The nozzle head at the tip of a drone's lance is built between two plates. This is the lower one. Datum: the nozzle's swivel axis, with y rearward; the plate's top face is level with the underside of the lance clamp.

- The clamp has M3 threads at (±14.5, 147) and (±14.5, 160).
- Spacers with M3 threads stand on the plate at (±17, 71) and (±17, 122) and carry the upper plate.
- A servo hangs through the plate with its ears on top. Its case is 40.4 × 20 mm, from y 44.7 to 85.1. Its M3 ear holes lie at (±5, 40.2) and (±5, 89.7), and its screws come from above.
- The servo stalls at 3.2 N m.
- The swivel needs 20 mm free round its axis.
- The head hangs more than a metre ahead of its support, so every gram counts.
- Constant spray; 600 a year.

The plate locates the servo and ties clamp and spacers together. At stall the torque alone makes the servo's screws push sideways with 3.2 N m / 49.5 mm = 65 N per pair, which is little for any sheet. I choose 3 mm 6061-T6 because it is just thick enough to tap M3 for the servo. Loose nuts under the ears would be awkward to reach.

Laser cutting gives the outline, the window and the clearance holes. The four servo threads follow in a jig. The window leaves 0.25 mm round the case, so the screws and not the edges carry the servo.

The plate starts at y 26, clear of the swivel, and ends at y 165, just behind the last clamp screws. Eleven 10 mm holes take out weight where nothing is fastened. It is tumbled and anodised against the spray.

The part in OpenSCAD (millimetres):

```openscad
// Lower head plate.

$fn = 96;

eps = 0.01;
CLEAR_3 = 3.4;
THREAD_3 = 3;
PLATE_T = 3;
PLATE_SCREWS = [for (x = [-14.5, 14.5], y = [147, 160]) [x, y]];
HEAD_POSTS = [for (x = [-17, 17], y = [71, 122]) [x, y]];
SERVO_Y = 75;
SERVO_L = 40.4;
SERVO_W = 20;
SERVO_AXIS = 10.1;
SERVO_HOLES = [for (x = [-34.85, 14.65], y = [-5, 5]) [x, y]];

// The servo's length runs along y.
SERVO_SPOTS = [for (h = SERVO_HOLES) [h.y, SERVO_Y + h.x]];
PLATE_END = PLATE_SCREWS[1].y + 5;

function unit(v) = v / norm(v);
function xy(p) = [p.x, p.y];

// Points of the arc that rounds corner q between its neighbours p and n.
function bend(p, q, n, radius) =
    let (
        a = unit(q - p),
        b = unit(n - q),
        turn = atan2(cross(a, b), a * b),
        side = sign(turn),
        run = radius * tan(abs(turn) / 2),
        centre = q - a * run + side * radius * [-a.y, a.x],
        from = atan2(a.y, a.x) - side * 90,
        steps = ceil($fn * abs(turn) / 360)
    )
    [for (i = [0:steps])
        let (t = from + turn * i / steps)
        centre + radius * [cos(t), sin(t)]];

// A face through (u, v, corner radius).
module outline(points) {
    n = len(points);
    polygon([
        for (k = [0:n - 1])
            each bend(xy(points[(k + n - 1) % n]), xy(points[k]),
                      xy(points[(k + 1) % n]), points[k][2])
    ]);
}

module rect(u0, u1, v0, v1, radius) {
    offset(r = radius)
        offset(delta = -radius)
            translate([u0, v0])
                square([u1 - u0, v1 - v0]);
}

module lower_plate_sketch() {
    difference() {
        outline([
            [-22, 26, 6], [28, 26, 6], [28, 130, 6], [20, 140, 6],
            [20, PLATE_END, 3], [-20, PLATE_END, 3], [-20, 140, 6], [-22, 130, 6]
        ]);
        for (p = concat(PLATE_SCREWS, HEAD_POSTS))
            translate(p) circle(d = CLEAR_3);
        rect(-SERVO_W / 2 - 0.25, SERVO_W / 2 + 0.25,
             SERVO_Y + SERVO_AXIS - SERVO_L - 0.25, SERVO_Y + SERVO_AXIS + 0.25, 0.5);
        for (y = [41, 56, 85, 97, 109])
            translate([19.5, y]) circle(5);
        for (x = [-7, 7], y = [102, 116, 130])
            translate([x, y]) circle(5);
    }
}

// Threads are plain, at the major diameter.
module drill(spots) {
    for (p = spots)
        translate([p.x, p.y, -eps])
            cylinder(d = THREAD_3, h = PLATE_T + 2 * eps);
}

difference() {
    linear_extrude(PLATE_T) lower_plate_sketch();
    drill(SERVO_SPOTS);
}
```
